In a recirculating ball guide, balls leave the end of the carriage block, make a half turn inside a plastic end cap and go back through the block. This part is the inner side of that bend, for two rows at once.

Datum: the middle of the part, on the block's flat end face.

- Balls: 2.381 mm, centres turning at 2.4 mm radius about an upright axis in that face.
- The two rows lie 3 mm above and 3 mm below the datum.
- The end cap encloses it and has a seat shaped to suit. There is room for 10 mm of height.
- The block's end face closes it in from behind and must meet it flat.
- Greased, indoors, with balls passing at up to about 0.3 m/s.
- 20,000 a year.

The balls only brush past, so the part needs a smooth, slippery surface more than strength. Acetal, injection moulded, gives that at 20,000 a year.

It is half of a round bar, 1.4 mm in radius and 9.6 mm long, with its flat side on the block. Two grooves of 2.6 mm section follow the balls' turn. They cut 0.3 mm into the bar and leave 1.1 mm behind the balls, which keeps each row at its own height. The full-size lands between and beyond the grooves locate the part in the end cap.

The parting line lies at the flat back, so everything else draws in one direction. A gate on that face would leave a stub that holds the part off the block. I put it at the bottom of a well 1.4 mm across and 0.6 deep, midway between the grooves, where the bar is thickest.

CAD program (build123d, mm):

```python
"""Turn guide."""

from build123d import *

ROW_Z = (9.5, 15.5)
TURN_R, RETURN_D = 2.4, 2.6
ROW_MID = sum(ROW_Z) / 2
GUIDE_R, GUIDE_L = 1.4, 9.6
GATE_WELL_D, GATE_WELL_DEPTH = 1.4, 0.6        # keeps the gate's stub off the block

with BuildPart() as guide:
    Cylinder(GUIDE_R, GUIDE_L)
    with Locations(*[(0, 0, z - ROW_MID) for z in ROW_Z]):
        Torus(TURN_R, RETURN_D / 2, mode=Mode.SUBTRACT)
    split(bisect_by=Plane.XZ, keep=Keep.BOTTOM)
    with Locations(Plane.XZ):
        Hole(GATE_WELL_D / 2, GATE_WELL_DEPTH)

result = guide.part
```
